At the top of a cymbal stand's column, this part carries the pivot of a boom. Take the pivot as datum: the point where the column's vertical axis meets the boom's. The column's tube ends 24 mm below it, with a 17.4 mm neck 20 mm long and a 3 mm hole in front, 12 mm below its end.

A boom holder, 40 mm across, turns about a horizontal M8 bolt through the datum. It fills the space from 12.7 mm in front of the column's axis to 6.3 mm behind. Its front has 44 radial teeth between radii of 14 and 19 mm, with 30° flanks, and they mesh with their floors 1.3 mm apart. A spring 11.5 mm across and 7.8 mm long when closed parts the teeth. The 12.3 mm boom must also stow straight down the tube. Loads are 15 N m about the bolt and a bolt pull of up to 1,900 N. Annual need: 20,000, bright finish.

The boom has to pass down the column, so the head can't sit on the column's axis. I put a 10 mm plate in front of it, with its toothed face 14 mm forward, and join it below to a socket round the tube. The socket's top lies 21 mm under the pivot, clear of the holder's 20 mm radius, and is open for the boom.

The teeth are cast in. At a mean radius of 16.5 mm, 15 N m puts 910 N on them, and the flanks turn 525 N of that into a parting force, well below the bolt's pull. Inside the ring a recess 6.5 mm deep houses the spring and leaves a 3.5 mm wall under the bolt's washer.

The socket is drilled to 17.5 mm for a bonded fit on the 17.4 mm neck, and a 3 mm pin goes in from the front. Zinc die casting gives teeth, recess and socket in one piece. A blind pocket from below lightens the thick neck. It is chromed, with the socket masked.

The part in CadQuery (millimetres):

```python
"""Pivot head. The origin lies on the pivot, over the tube."""

import math
import cadquery as cq

DRAFT, CORE_DRAFT, SEAT_DRAFT = 1.5, 2.5, 1.3
STOCK = 0.25  # a side, in cored holes that are machined
PIN_D = 3
UPPER_D = 19.05
UPPER_WALL = 2
NECK_BORE = 17.5
NECK_L = 20
NECK_DEPTH = NECK_L - 0.2
HEAD_D, HEAD_T, HEAD_FACE, HEAD_WALL, HEAD_BEVEL = 40, 10, 14, 3.5, 5
HEAD_NECK, HEAD_DROP, HEAD_SOCKET, HEAD_PIN_Z = 24, 44, 23, 8
TEETH, TOOTH_IN, TOOTH_OUT, TOOTH_H, TOOTH_GAP, FLANK = 44, 14, 19, 1.15, 1.3, 30
BOLT_HOLE = 8.5


def slope(angle):
    return math.tan(math.radians(angle))


HEAD_FRONT = HEAD_FACE + HEAD_T


def drilled(d, depth):
    """A blind hole down from z = 0, with the drill's point."""
    return (
        cq.Workplane("XZ")
        .polyline([(0, 0), (0, -depth - d / 2 / slope(59)), (d / 2, -depth), (d / 2, 0)])
        .close()
        .revolve(360, (0, 0), (0, 1))
    )


def core(d, depth, draft=SEAT_DRAFT, tip=0.5):
    """A cored hole down from z = 0, d across at its mouth and narrowing by the draft, with a fillet of radius tip at its floor."""
    cone = cq.Solid.makeCone(d / 2 - depth * slope(draft), d / 2, depth, pnt=cq.Vector(0, 0, -depth))
    pin = cq.Workplane(obj=cone)
    return pin.edges("<Z").fillet(tip) if tip else pin


def teeth():
    """A ring of face teeth on z = 0; two such rings mesh with their floors TOOTH_GAP apart."""
    sections = []
    for r in (TOOTH_IN, TOOTH_OUT):
        root = r * slope(90 / TEETH) + TOOTH_GAP / 2 * slope(FLANK)
        crest = root - TOOTH_H * slope(FLANK)
        points = [(r, -root, 0), (r, root, 0), (r, crest, TOOTH_H), (r, -crest, TOOTH_H)]
        sections.append(cq.Wire.makePolygon([cq.Vector(*p) for p in points], close=True))
    tooth = cq.Solid.makeLoft(sections)
    return cq.Workplane("XY").polarArray(0, 0, 360, TEETH).eachpoint(lambda loc: tooth.moved(loc), True)


def head_recess():
    """The spring's room and the eye bolt's hole."""
    return (
        core(2 * TOOTH_IN - 1, HEAD_T - HEAD_WALL, CORE_DRAFT)
        .union(core(BOLT_HOLE + 0.5, HEAD_T, tip=0))
        .rotate((0, 0, 0), (1, 0, 0), -90)
        .translate((0, -HEAD_FACE, 0))
    )


def head_cores():
    """The tube's socket, the way through for a stowed boom, and a blind pocket that lightens the neck."""
    cores = (
        core(NECK_BORE - 2 * STOCK, NECK_L, tip=0)
        .union(core(UPPER_D - 2 * UPPER_WALL + 0.5, HEAD_SOCKET, tip=0))
        .rotate((0, 0, 0), (1, 0, 0), 180)
        .translate((0, 0, -HEAD_DROP))
    )
    for (w, h, r), depth in (((16, 9, 3), HEAD_SOCKET - 3), ((13, 4.2, 1.8), HEAD_SOCKET + 3)):  # it narrows behind the teeth
        pocket = (
            cq.Workplane("XY", origin=(0, HEAD_WALL - HEAD_FRONT + h / 2, -HEAD_DROP))
            .placeSketch(cq.Sketch().rect(w, h).vertices().fillet(r))
            .extrude(depth, taper=DRAFT)
        )
        cores = cores.union(pocket)
    return cores


machined = True

# the keyhole's throat: fillets between the disc and the neck
throat = 6
throat_x = HEAD_NECK / 2 + throat
throat_z = -math.sqrt((HEAD_D / 2 + throat) ** 2 - throat_x**2)
k = HEAD_D / 2 / (HEAD_D / 2 + throat)
head = (
    cq.Workplane("XZ", origin=(0, -HEAD_FACE, 0))
    .moveTo(HEAD_NECK / 2, -2 * HEAD_DROP)
    .lineTo(HEAD_NECK / 2, throat_z)
    .tangentArcPoint((k * throat_x, k * throat_z), relative=False)
    .threePointArc((0, HEAD_D / 2), (-k * throat_x, k * throat_z))
    .tangentArcPoint((-HEAD_NECK / 2, throat_z), relative=False)
    .lineTo(-HEAD_NECK / 2, -2 * HEAD_DROP)
    .close()
    .extrude(HEAD_T, taper=2 * DRAFT)
    .faces("<Y")
    .edges()
    .chamfer(HEAD_BEVEL)
)
foot = cq.Workplane("XY", origin=(0, 0, -HEAD_DROP))
head = head.cut(foot.rect(3 * HEAD_D, 3 * HEAD_D).extrude(-2 * HEAD_DROP))

# the socket
outline = (
    cq.Workplane("XY", origin=(0, 0, -HEAD_DROP))
    .circle(HEAD_NECK / 2 + 0.01)
    .extrude(HEAD_DROP)
    .union(
        cq.Workplane("XY", origin=(0, -HEAD_FACE / 2, -HEAD_DROP))
        .rect(HEAD_D, HEAD_FACE)
        .extrude(HEAD_DROP)
    )
)
socket = (
    cq.Workplane("ZX", origin=(0, -HEAD_FACE, HEAD_SOCKET - 1.5 * HEAD_DROP))
    .rect(HEAD_DROP, HEAD_NECK)
    .extrude(HEAD_FACE + HEAD_NECK, taper=SEAT_DRAFT)
    .intersect(outline)
)

head = (
    head.union(socket)
    .union(teeth().rotate((0, 0, 0), (1, 0, 0), -90).translate((0, -HEAD_FACE, 0)))
    .cut(head_recess())
    .cut(head_cores())
)
if machined:
    bore = drilled(NECK_BORE, NECK_DEPTH).rotate((0, 0, 0), (1, 0, 0), 180).translate((0, 0, -HEAD_DROP))
    pin_hole = (
        cq.Workplane("XZ", origin=(0, -HEAD_FRONT, HEAD_PIN_Z - HEAD_DROP))
        .circle(PIN_D / 2)
        .extrude(-HEAD_FRONT)
    )
    head = head.cut(bore).cut(pin_hole)

result = head
```
